A servo motor's rotor is a stack of steel sheets with magnets glued round it. One plate is needed at each end, to close off the magnets and to give metal that can be drilled away for balancing.

- Shaft seat: 28.04 mm. The front plate meets a shoulder 31 mm across; the rear one meets a shim 40 mm across, backed by a circlip.
- Stack: 53 mm across, magnets out to 60.06 mm, ending 0.25 mm short of the stack's faces.
- The finished rotor slides through a 62 mm stator bore at assembly.
- Room along the shaft: 4 mm at the front, from the shoulder to the stack; 5 mm at the rear, from the stack to the circlip, of which the shim takes 1 mm.
- Rotor: 3.2 kg at 3,000 rpm, to be balanced to G2.5. Up to 120 °C.
- The plate must not draw off the magnets' field.
- 6,000 a year.

Steel this close to the magnet ends would short part of their field, so the plate is aluminium, 6061-T6, turned from bar and parted off.

G2.5 at 3,000 rpm allows 2.5 / 314 = 0.008 mm, or about 25 g mm on 3.2 kg, about half of it at each end. A 5 mm hole, 3 mm deep at 25 mm radius, removes 4 g mm, so a few holes correct a fair error. That sets the thickness at 4 mm.

The outside is 60 mm: it covers the magnets' ends and passes the stator with 1 mm all round. The bore is 28 mm, a press of 0.04 mm on the seat. At 120 °C aluminium's growth leaves under 0.01 mm of that, so the plate is also bonded to the stack. Small chamfers on all edges start the press and spare the tape wound over the magnets.

The part in build123d (millimetres):

```python
"""Rotor end plate."""

from build123d import *

LEAD_IN = 0.5
CORE_SEAT_D = 28
END_PLATE_D = 60
END_PLATE_T = 4


def outline(corners, plane=Plane.XY):
    """A closed outline through (x, y) or (x, y, corner radius)."""
    with BuildSketch(plane) as sketch:
        with BuildLine():
            Polyline(*[corner[:2] for corner in corners], close=True)
        make_face()
        for x, y, *radius in corners:
            if radius:
                fillet(sketch.vertices().sort_by_distance((x, y, 0))[0], radius[0])
    return sketch.sketch


def half_section(section):
    return outline([(d / 2, *rest) for d, *rest in section], Plane.XZ)


def step_up(d, z, edge=LEAD_IN):
    """A shoulder's chamfered edge, where the diameter d begins at z and goes on toward the rear."""
    return [(d - 2 * edge, z), (d, z + edge)]


def step_down(d, z, edge=LEAD_IN):
    return [(d, z - edge), (d - 2 * edge, z)]


def bore_contour(d, z0, z1, edge=LEAD_IN):
    return [(d + 2 * edge, z0), (d, z0 + edge), (d, z1 - edge), (d + 2 * edge, z1)]


END_PLATE_OUTSIDE = [*step_up(END_PLATE_D, 0, 0.3), *step_down(END_PLATE_D, END_PLATE_T, 0.3)]
END_PLATE_INSIDE = bore_contour(CORE_SEAT_D, 0, END_PLATE_T, 0.3)
outside = END_PLATE_OUTSIDE
inside = END_PLATE_INSIDE

with BuildPart() as piece:
    revolve(half_section([*outside, *reversed(inside)]), Axis.Z)

result = piece.part
```
